A high-pressure water swivel stands upright on top of a cutting head, and its 31 mm round body has to be held against about 2 N m of seal friction that reverses as the head turns. A post already grips one half of it, with a clamping face 52 mm wide and 14 mm high that ends 0.5 mm short of the swivel's axis and has two M5 threads, 13 deep, 21 mm either side of the axis at mid-height. The part for the other half must come off to free the swivel; it gets wet, and 200 are wanted each year.

Friction alone can hold this swivel. With a coefficient of 0.15 on both halves at 15.5 mm radius, 2 N m needs 2 / (2 x 0.15 x 0.0155) = 430 N of clamping, which two M5 screws give easily.

The cap is a plain milled block of 6061-T6, 52 x 19 x 14 mm, matching the post's face in width and height. Its half bore is 31 mm. It too stops 0.5 mm short of the axis, so 1 mm stays open between the halves and the screws squeeze the swivel, not the post.

Behind the bore 4 mm of metal remains. The 5.5 mm screw holes stand 21 mm out, which leaves 2.75 mm to the bore and 2.25 mm to the ends. M5 x 30 screws pass the 19 mm block and the 1 mm gap and enter 10 mm into the post.

The part in FreeCAD (millimetres):

```python
"""Clamp cap."""

import FreeCAD as App
import Part
from FreeCAD import Vector

CLEAR = {3: 3.4, 4: 4.5, 5: 5.5, 6: 6.6}  # ISO 273 medium
POST_W = 52
CLAMP_H = 14
CLAMP_GAP = 1
CLAMP_T = 19
CLAMP_SCREW_X = 21
TOP_SWIVEL_D = 31


def bore(d, depth, point, way):
    return Part.makeCylinder(d / 2, depth, point, way)


cap = Part.makeBox(POST_W, CLAMP_T, CLAMP_H, Vector(-POST_W / 2, -CLAMP_GAP / 2 - CLAMP_T, 0))
cap = cap.cut(bore(TOP_SWIVEL_D, CLAMP_H, Vector(0, 0, CLAMP_H), Vector(0, 0, -1)))
for x in (-CLAMP_SCREW_X, CLAMP_SCREW_X):
    cap = cap.cut(bore(CLEAR[5], CLAMP_T, Vector(x, -CLAMP_GAP / 2, CLAMP_H / 2), Vector(0, -1, 0)))

result = cap
Part.show(result)
```
